The hand lever of a distribution-board switch swings through 89° on this pin, which goes in from the side once the lever stands between the two plastic cheeks of its base. Measured from the lever's mid-plane, the lever is 12 mm thick with a 4 mm steel plate in its middle, and the cheeks' inner and outer faces stand 11.65 and 14.65 mm out at the pivot axis, leaning outward by 1° towards the board; all bores are 6.1 mm, and a label on the left cheek begins 7 mm from the axis. We need 20,000 a year for dry indoor use and 8,000 operations, with a worst load of about 1,100 N across the pin, when 180 N on the grip, 175 mm out, presses the lever on a stop whose force has an arm of about 27.5 mm about the pivot.

Bending sets the material. The cheeks carry the pin at centres 26.3 mm apart and the lever's steel plate loads it midway, so the moment is at most 1,100 × 26.3 / 4 = 7,230 N·mm. On a 5.9 mm shank (20.2 mm³) that is about 360 MPa. Mild steel would yield at 235, so the pin is 23MnB4, hardened to 30 HRC, which yields at about 800.

The shank has 0.2 mm of play in the 6.1 mm bores, and a 0.5 mm chamfer leads it through them. A 9 mm head, 2.5 mm thick, covers the hole's rim and clears the label. At the other end an E-clip sits in a 5 mm groove, outside the cheek, where the pin no longer bends.

From head to groove is 30 mm. The leaning cheeks measure 29.5 mm across where head and clip touch them, so 0.5 mm of end play remains and the plastic is not pinched.

At 20,000 a year the pin is cold headed from wire; turning it from 9 mm bar would waste half the steel. Zinc plating suits the dry board.

CAD program (CadQuery, mm):

```python
"""Pivot pin. z = 0 is the underside of its head, which bears on the left cheek 14.7 mm from the lever's mid-plane; the shank runs along +z."""

import cadquery as cq

PLAY = 0.2
PIN_D = 6
BASE_W = 30
PIVOT_PIN_SIZE = (PIN_D - PLAY / 2, 9, BASE_W, 5, 0.75)
HEAD_H = 2.5
PIN_TAIL = 3


def headed_pin(shank, head, grip, groove, width):
    pin = (
        cq.Workplane("XY")
        .circle(head / 2)
        .extrude(-HEAD_H)
        .union(cq.Workplane("XY").circle(shank / 2).extrude(grip + PIN_TAIL))
        .edges("<Z or >Z")
        .chamfer(0.5)
    )
    ring = (
        cq.Workplane("XY")
        .workplane(offset=grip)
        .circle(shank)
        .circle(groove / 2)
        .extrude(width)
    )
    return pin.cut(ring)


result = headed_pin(*PIVOT_PIN_SIZE)
```
